Carries the servo gearbox that rolls a telescope's barrel. Datum: the barrel's axis, x outward through the pinion.

- Base: a flat steel plate, with M6 threads at x = 162, y = ±18.
- Gearbox on the other face: 34 mm spigot, 3 mm long, at x = 229.5. Its M5 screws are at x = 195.5 and 263.5, y = −34 and 58. Its case is 88 mm wide in x.
- The pinion, 30 mm over its tips, reaches through toward a toothed segment of 216 mm pitch radius. Backlash must be adjustable at assembly.
- Also carried: a limit switch on two M3 screws at x = 202.5, y = ±12, and a 6 mm stop pin at x = 191, y = 0.
- Load: 420 N at the teeth along y, and 150 N along x, when the brake slips.
- Vacuum and dry air. 2 a year.

Everything mounts on two parallel faces, so the bracket is a flat plate milled from aluminium, 10 mm thick, with threads for the M5 and M3 screws and a bored 34 mm seat. The bore runs right through: it centres the gearbox and lets the 30 mm pinion pass.

The outline follows the gearbox from x = 185.5 to 273.5, and on one side narrows toward the two fixing screws, ending at x = 148.

Backlash is set by sliding the whole bracket. The M6 holes are therefore slots along x with 4 mm of travel, and a feeler gauge between the teeth gives the position.

The slots must hold by friction. The tooth force acts 54 mm outside the screws: 420 × 54/36 = 630 N on each along its slot, with 75 N more from the teeth's push apart, and 210 N across. Together that is about 740 N, against roughly 1.3 kN of friction under a tightened M6.

That friction takes about 9 kN of preload, and the slots don't bear it under bare screw heads. A 10 mm head rests on only some 20 mm² beside its slot: 450 MPa, where 6061-T6 yields at about 275. It would sink in, and the bracket could slip. Each M6 therefore has a hardened steel washer under its head, 12 mm across and 1.6 mm thick, which rests on 52 mm² and brings the pressure down to about 170 MPa. Through washer and plate, an M6 × 20 screw still reaches 8.4 mm into the base's thread.

The stop pin's hole is 0.03 mm under size, for a press fit.

The model, in build123d:

```python
"""Roll bracket."""

from functools import cache
from build123d import *

CLEARANCE = {3: 3.4, 4: 4.5, 5: 5.5, 6: 6.6, 8: 9, 10: 11}
LEAD_IN = 0.5
PRESS = 0.03
DRIVE_MODULE = 1.5
SEGMENT_TEETH = 288
OUTPUT_TEETH = 18
DRIVE_CENTRES = DRIVE_MODULE * (SEGMENT_TEETH + OUTPUT_TEETH) / 2
BRACKET_PIN = (6, 20)
END_PIN_R = 191
BRACKET_T = 10
GEAR_CASE_X = (-44, 160)
GEAR_CASE_W = 88
GEAR_CASE_SPIGOT = (34, 3)
MOUNT_SCREWS = [(x, y) for x in (-34, 58) for y in (-34, 34)]
LIMIT_SET_BACK = 27
LIMIT_SCREW = 12
ROLL_BRACKET_R, ROLL_BRACKET_SCREWS, MESH_SETTING = 148, [(162, -18), (162, 18)], 4      # slots, to set the backlash with a feeler gauge; a hardened washer, 12 x 1.6, goes under each head
DOWN = (Align.CENTER, Align.CENTER, Align.MAX)
FLIP = Rot(180, 0, 0)


def top(points, z=0):
    """Places on a face that looks up."""
    return [Pos(x, y, z) for x, y in points]


def within(frames, places):
    return [frame * place for frame in frames for place in places]


def drill(places, d, depth):
    with Locations(*places):
        Cylinder(d / 2, depth, align=DOWN, mode=Mode.SUBTRACT)


def seat(places, d, depth):
    """A fitting bore with its lead-in."""
    drill(places, d, depth)
    with Locations(*places):
        Cone(d / 2, d / 2 + LEAD_IN, LEAD_IN, align=DOWN, mode=Mode.SUBTRACT)


def outline(points, radius=0, plane=Plane.XY):
    """A polygon, with all corners rounded."""
    with BuildSketch(plane) as sketch:
        with BuildLine():
            Polyline(*points, close=True)
        make_face()
        if radius:
            fillet(sketch.vertices(), radius)
    return sketch.sketch


def module_place(way):
    """The servo module in a drive's frame; its motor lies to one side (way 1) or the other."""
    return Pos(DRIVE_CENTRES, 0, 0) * Rot(0, 0, -90 * way)


LIMIT_PLACE = Pos(DRIVE_CENTRES - LIMIT_SET_BACK, 0, -BRACKET_T) * Rot(0, 0, 90) * FLIP
LIMIT_SCREWS = [(-LIMIT_SCREW, 0), (LIMIT_SCREW, 0)]
MODULE_SPAN = (GEAR_CASE_X[0], max(x for x, _ in MOUNT_SCREWS) + 10)


def module_seat(way):
    seat([module_place(way)], GEAR_CASE_SPIGOT[0], BRACKET_T)
    drill(within([module_place(way)], top(MOUNT_SCREWS)), 5, BRACKET_T)
    drill(within([LIMIT_PLACE], top(LIMIT_SCREWS)), 3, BRACKET_T)
    drill(top([(END_PIN_R, 0)]), BRACKET_PIN[0] - PRESS, BRACKET_T)


@cache
def make_roll_bracket():
    far = DRIVE_CENTRES + GEAR_CASE_W / 2
    with BuildPart() as part:
        extrude(outline([(ROLL_BRACKET_R, MODULE_SPAN[0]), (far, MODULE_SPAN[0]), (far, MODULE_SPAN[1]), (far - GEAR_CASE_W, MODULE_SPAN[1]),
                         (ROLL_BRACKET_R, -MODULE_SPAN[0])], 10), -BRACKET_T)
        module_seat(-1)
        with BuildSketch(), Locations(*ROLL_BRACKET_SCREWS):
            SlotCenterToCenter(MESH_SETTING, CLEARANCE[6])
        extrude(amount=-BRACKET_T, mode=Mode.SUBTRACT)
    return part.part


result = make_roll_bracket()
```
